- Sweeps a rubber blade over the round window of an outdoor camera, to clear rain and salt.
- Window: 62 mm across, flush in its face, centre 52 mm from the drive's axis.
- Drive shaft: 5 mm with a flat 2 mm from its centre, above a 6.4 mm collar whose top is 4 mm off the face. An M3 button screw, head 5.7 mm, goes into the shaft's end; the shaft stands 1.4 mm above the collar.
- Blade: 64 mm long, 4 mm wide, 4.4 mm high, bonded underneath from 14 to 78 mm from the axis.
- Swing: 85°. When parked, the arm's middle line passes 36 mm from the window's centre and must leave the view free.
- Torque: 0.15 N m, 0.3 N m if the blade sticks.
- 40 a year.

The arm is a flat strip, laser cut from stainless sheet. It is specified in 304, which stains and pits in salt air; before it is made, that must change to 316L, which is about as strong and can stay uncoated there.

It is 1.5 mm thick, just more than the 1.4 mm of shaft above the collar. The screw therefore clamps the arm on the collar instead of bottoming on the shaft. A D-shaped hole, 0.1 mm over the shaft, takes the torque on the flat, so the arm can't slip round.

The strip is 4 mm wide, as wide as the blade, and ends 80 mm from the axis. Parked, it leaves 36 − 2 − 31 = 3 mm between its edge and the window.

Round the shaft it widens to 11 mm, because the hole would cut a 4 mm strip in two. If the blade sticks, 0.3 N m acts at its middle, 46 mm out, as 6.5 N. Where the strip leaves the hub that gives 6.5 × 40.5 / (1.5 × 4²/6) = 66 MPa, about a third of yield.

CAD program (CadQuery, mm):

```python
"""Wiper arm."""

import math

import cadquery as cq

WIPER_L = 80
WIPER_T = 1.5
WIPER_SHAFT, WIPER_FLAT = 5, 2


def d_section(d, flat):
    h = math.sqrt((d / 2) ** 2 - flat**2)
    return (
        cq.Workplane("XY")
        .moveTo(flat, h)
        .threePointArc((-d / 2, 0), (flat, -h))
        .close()
    )


arm = (
    cq.Workplane("XY")
    .circle(5.5)
    .extrude(WIPER_T)
    .union(
        cq.Workplane("XY")
        .center(WIPER_L / 2, 0)
        .slot2D(WIPER_L, 4)
        .extrude(WIPER_T)
    )
    .cut(d_section(WIPER_SHAFT + 0.1, WIPER_FLAT + 0.05).extrude(WIPER_T))
)

result = arm
```
